- Job: one end wall of a hydraulic oil tank built into a bay of a hollow steel sill. It must stay oil-tight.
- The bay is 580 mm wide between webs and 868 mm high between flanges.
- Two rectangular ducts, 120 wide × 200 high with 10 mm corner radius, carry cables through the tank. Their centres lie 190 mm each side of the middle and 30 mm below mid-height.
- Oil may stand to the full height.
- A wheel spring presses up under the sill beside one such wall, which passes up to 160 kN into the two webs.
- 80 a year.

Two things matter here: no leak path, and a stiff route for the spring's load. A flat 10 mm S355 plate, laser cut to 580 × 868 mm, does both. Its corners stay square, because any relief for a passing weld would be a hole in the tank. The weld runs all round. The wall by the wheel is welded in with its middle 200 mm from the wheel's axle, measured along the sill. At 175 mm, an M10 hole, tapped right through the top flange for a hood bolt, would have its centre on that wall's tank face, so half of it would open into the tank. The 25 mm leave 10 mm between hole and wall for the weld, and cost the tank 11 litres. The wall still stands over the spring, which is 420 mm across.

The duct windows are 123 × 203 mm, 3 mm larger than the ducts, and follow their corner radius. Box section of this size may run 0.8% over size, which is 1.6 mm on the 200 mm side, so with only 0.3 mm to spare a duct might not go in. The gap is about 1.5 mm a side, still narrow enough to seal with one weld run.

Each web takes 80 kN. Through a duct window 665 mm of height is left, so the shear is 80,000 / (665 × 10) = 12 MPa. A full head of oil is about 7.4 kPa. On a strip fixed at both webs that bends the plate to 0.0074 × 580² / (2 × 10²) = 12 MPa.

The part in build123d (millimetres):

```python
"""Tank bulkhead."""

import functools
from typing import NamedTuple
from build123d import *

SILL_W = 600
SILL_H = 900
S355 = "structural steel S355"
YELLOW = "#f5bd0c paint"


class Section(NamedTuple):
    """Bar stock: box, rect, tube or round."""
    kind: str
    w: float
    h: float = 0
    wall: float = 0

    @property
    def corner(self):
        return 2 * self.wall


def rect(x0, y0, x1, y1, r=0):
    return [(x0, y0, r), (x1, y0, r), (x1, y1, r), (x0, y1, r)]


def centred(w, h, r=0, x=0, y=0):
    return rect(x - w / 2, y - h / 2, x + w / 2, y + h / 2, r)


def grid(xs, ys):
    return [(x, y) for x in xs for y in ys]


def pair(v, about=0):
    return (about - v, about + v)


def outline(points):
    """A sketch through corners (x, y) or (x, y, radius)."""
    with BuildSketch() as sketch:
        Polygon(*[p[:2] for p in points], align=None)
        for x, y, r in (p for p in points if len(p) > 2 and p[2]):
            fillet(sketch.vertices().sort_by_distance((x, y, 0))[0], r)
    return sketch.sketch


def plate(t, corners, holes=None, windows=()):
    """A plate about the XY plane. holes: {diameter: centres}; windows: further outlines."""
    with BuildPart() as part:
        with BuildSketch():
            add(outline(corners))
            for window in windows:
                add(outline(window), mode=Mode.SUBTRACT)
            for d, centres in (holes or {}).items():
                with Locations(*centres):
                    Circle(d / 2, mode=Mode.SUBTRACT)
        extrude(amount=t / 2, both=True)
    return part.part


PIECES = {}


def listed(name, entry):
    PIECES[name] = entry
    return functools.cache


def made(name, material, finish, **more):
    return listed(name, {"folder": name.lower().replace(" ", "_"), "material": material, "finish": finish, **more})


SILL_WEB = 10
SILL_FLANGE = 16
SILL_INSIDE = SILL_W - 2 * SILL_WEB
TANK_T = 10
TANK_DUCT, TANK_DUCTS = Section("box", 120, 200, 5), grid(pair(190), [-30])
DUCT_PLAY = 3  # in all, each way: box section may run 0.8 % over size


@made("Tank bulkhead", S355, YELLOW)
def make_tank_bulkhead():
    """Welded oil-tight all round. The one by the wheel has its middle 200 from the axle, clear of a tapped hole in the top flange."""
    return plate(TANK_T, centred(SILL_INSIDE, SILL_H - 2 * SILL_FLANGE), windows=[centred(TANK_DUCT.w + DUCT_PLAY, TANK_DUCT.h + DUCT_PLAY, TANK_DUCT.corner, *at) for at in TANK_DUCTS])


result = make_tank_bulkhead()
```
